Design the top of our rack lifter, the face that touches the load. Racks of 600 kg with a flat, stiff underside rest on it, and it slides close under them, so nothing may stand proud. The load face is to be 680 x 680. From its middle: six steel pillars, 25 across with M6 threads, stand on a 400 circle, the first on the long axis. A steel drum, 494 outside with a 2 mm wall, has its axis 20 behind the middle, and its rim is level with the pillars. People walk past the corners at shin height. The plate comes off for every major service, lifted by one technician, and the vehicle's mass is limited. We make 200 vehicles a year.

The drum and pillars hold the plate round its middle, so what governs is its overhang, 113 at the front edge and about 230 at the front corners. With 600 kg spread over the face the pressure is 12.7 kPa. The front overhang then sees 81 N m per metre of width, and 8 mm thickness makes that about 8 MPa. A front corner comes to about 12, averaged along a line that touches the drum. Inside the pillars the plate spans a free circle 400 across; simply supported there it would see about 10, and the loaded overhang relieves it. A rack that touched only at the edge would load it far more, which is why the flat underside matters.

At that stress, weight decides. In 6061-T6 the plate is about 10 kg, which one person can lift off; steel of the same thickness would be 29.

It is a flat laser-cut blank with R50 corners for people's shins. The laser leaves the upper and lower edges of its outline square and sharp, where shins and the technician's hands meet them, so both are rounded by 1 mm all round with a router before the plate is coated. Six M6 countersunk holes on the 400 circle bring the heads flush. Their cones are about 3.4 deep, so more than half the thickness stays under the heads. Black powder coating finishes it.

CAD program (CadQuery, mm):

```python
"""Lift plate."""

import cadquery as cq

CORNER_R = 50
LIFT_PLATE = 680
LIFT_PLATE_T = 8
EDGE_R = 1  # for shins and hands
PLATE_SCREW_CIRCLE = 400
PITCH = {3: 0.5, 4: 0.7, 5: 0.8, 6: 1, 8: 1.25, 10: 1.5}
CLEAR = {3: 3.4, 4: 4.5, 5: 5.5, 6: 6.6, 8: 9, 10: 11}
SINK = {size: 2.24 * size for size in PITCH}  # ISO 10642


plate = (
    cq.Workplane("XY")
    .rect(LIFT_PLATE, LIFT_PLATE)
    .extrude(LIFT_PLATE_T)
    .edges("|Z")
    .fillet(CORNER_R)
    .faces("|Z")
    .edges()
    .fillet(EDGE_R)  # the outline only: the holes come after
    .faces(">Z")
    .workplane(origin=(0, 0, LIFT_PLATE_T))
    .polarArray(PLATE_SCREW_CIRCLE / 2, 0, 360, 6)
    .cskHole(CLEAR[6], SINK[6], 90)
)

result = plate
```
